The main wheels of a folding hand cart need a soft tread; 40,000 a year. Measured from the axle and the wheel's middle plane, the plastic hub has a rim of 49 mm radius and 28 mm width, and on it a T-shaped ring: a neck 3.2 mm wide, and a head 17 mm wide between radii of 52.5 and 55.8 mm. The axle runs 63.5 mm above the floor, a hood leaves a radius of 66.5 mm and a width of 36 mm, and each wheel carries up to 385 N at walking pace over hard floors, wet yards and 10 mm sills.

The axle height sets the diameter at 127 mm, which leaves 3 mm to the hood. I make the tyre 31 mm wide, with 2.5 mm free on each side.

Thermoplastic rubber is injected round the finished hub. It flows under the head of the T-ring and fills 3.5 mm between head and rim, so the tyre is held by form and doesn't rely on a bond or on stretch. Over the ring 7.7 mm of rubber is left to soften a sill.

A plain band 8 mm wide runs round the crown for quiet rolling on hard floors. The shoulders are rounded to 9 mm and cut into 22 blocks a side by grooves 2.8 mm wide and 1.8 mm deep, which give water somewhere to go.

The model, in build123d:

```python
"""Wheel tyre."""

import math
from build123d import *

SIDES = (1, -1)  # right, left
DRAFT = 1.0  # moulded walls, degrees
WHEEL_D = 127
WHEEL_W = 31
WHEEL_RIM_R = 49
WHEEL_SHOULDER_R = 9
WHEEL_BLOCKS = 22
TREAD_BAND, TREAD_DEPTH, TREAD_GROOVE = 8, 1.8, 2.8


def outline(corners, inset=0.0):
    """A sketch through corners (u, v) or (u, v, radius), drawn in by inset all round."""
    points = [Vector(c[0], c[1]) for c in corners]
    hand = math.copysign(1, sum(a.cross(b).Z for a, b in zip(points, points[1:] + points[:1])))
    ends, arcs = [], []
    for k, corner in enumerate(corners):
        before = (points[k] - points[k - 1]).normalized()
        after = (points[(k + 1) % len(points)] - points[k]).normalized()
        turn = math.atan2(before.cross(after).Z, before.dot(after))
        left = Vector(0, 0, 1).cross(before + after).normalized()
        tip = points[k] + left * (hand * inset / math.cos(turn / 2))
        radius = corner[2] - inset * hand * math.copysign(1, turn) if len(corner) > 2 else 0
        if radius < 0.3:
            ends.append((tip, tip))
            continue
        reach = radius * math.tan(abs(turn) / 2)
        middle = tip + left * math.copysign(radius / math.cos(turn / 2) - radius, turn)
        ends.append((tip - before * reach, tip + after * reach))
        arcs.append(Edge.make_three_point_arc(ends[-1][0], middle, ends[-1][1]))
    lines = [Edge.make_line(a[1], b[0]) for a, b in zip(ends, ends[1:] + ends[:1]) if (a[1] - b[0]).length > 1e-6]
    return Face(Wire(lines + arcs))


def front(y):
    """Sketch plane (x, z); heights run along -y."""
    return Plane.XZ.offset(-y)


def prism(plane, profile, *heights, draft=DRAFT):
    """A profile extruded from the plane by one height, or by one to each side; the walls lean in by the draft."""
    face = plane * (profile if isinstance(profile, Face) else outline(profile))
    solids = []
    for height in heights:
        way = plane.z_dir * math.copysign(1, height)
        solid = Solid.extrude(face, way * abs(height))
        walls = [f for f in solid.faces() if abs(f.normal_at().dot(way)) < 0.5]
        solids.append(solid.draft(walls, Plane(plane.origin, z_dir=way), draft) if draft else solid)
    return solids[0].fuse(*solids[1:]) if solids[1:] else solids[0]


def turned(profile, plane=Plane.XY):
    """A profile (radius, height) revolved about the plane's normal."""
    return plane * Solid.revolve(Plane.XZ * outline(profile), 360, Axis.Z)


def hub_rim(rim_r, width):
    """Section of a hub's rim: a flange that shows, and a ring inside the tyre that keys it."""
    flange, key = width / 2 - 1.5, width / 2 - 7
    half = [(rim_r - 3.4, 0), (rim_r - 3.1, flange), (rim_r - 0.2, flange), (rim_r, 1.6), (rim_r + 3.5, 1.6), (rim_r + 3.7, key),
            (rim_r + 6.6, key), (rim_r + 6.8, 0)]
    return half + [(r, -z) for r, z in reversed(half) if z]


diameter = WHEEL_D
width = WHEEL_W
rim_r = WHEEL_RIM_R
shoulder = WHEEL_SHOULDER_R
blocks = WHEEL_BLOCKS

radius, half = diameter / 2, width / 2
groove = [(radius + 1, TREAD_BAND / 2), (radius - TREAD_DEPTH, TREAD_BAND / 2), (radius - TREAD_DEPTH - 0.3, half - TREAD_DEPTH, shoulder - 3),
          (radius - shoulder + 0.5, half - TREAD_DEPTH), (radius - shoulder, half + 1), (radius + 1, half + 1)]
grooves = [prism(front(-TREAD_GROOVE / 2), [(r, s * z, *fillet_r) for r, z, *fillet_r in groove], -TREAD_GROOVE, draft=0) for s in SIDES]
with BuildPart() as band:
    add(turned([(rim_r - 0.2, 1.5 - half), (rim_r + 2, -half, 2), (radius, -half, shoulder),
                (radius, half, shoulder), (rim_r + 2, half, 2), (rim_r - 0.2, half - 1.5)]))
    add(turned(hub_rim(rim_r, width)), mode=Mode.SUBTRACT)
    with PolarLocations(0, blocks):
        add(grooves, mode=Mode.SUBTRACT)

result = band.part
```
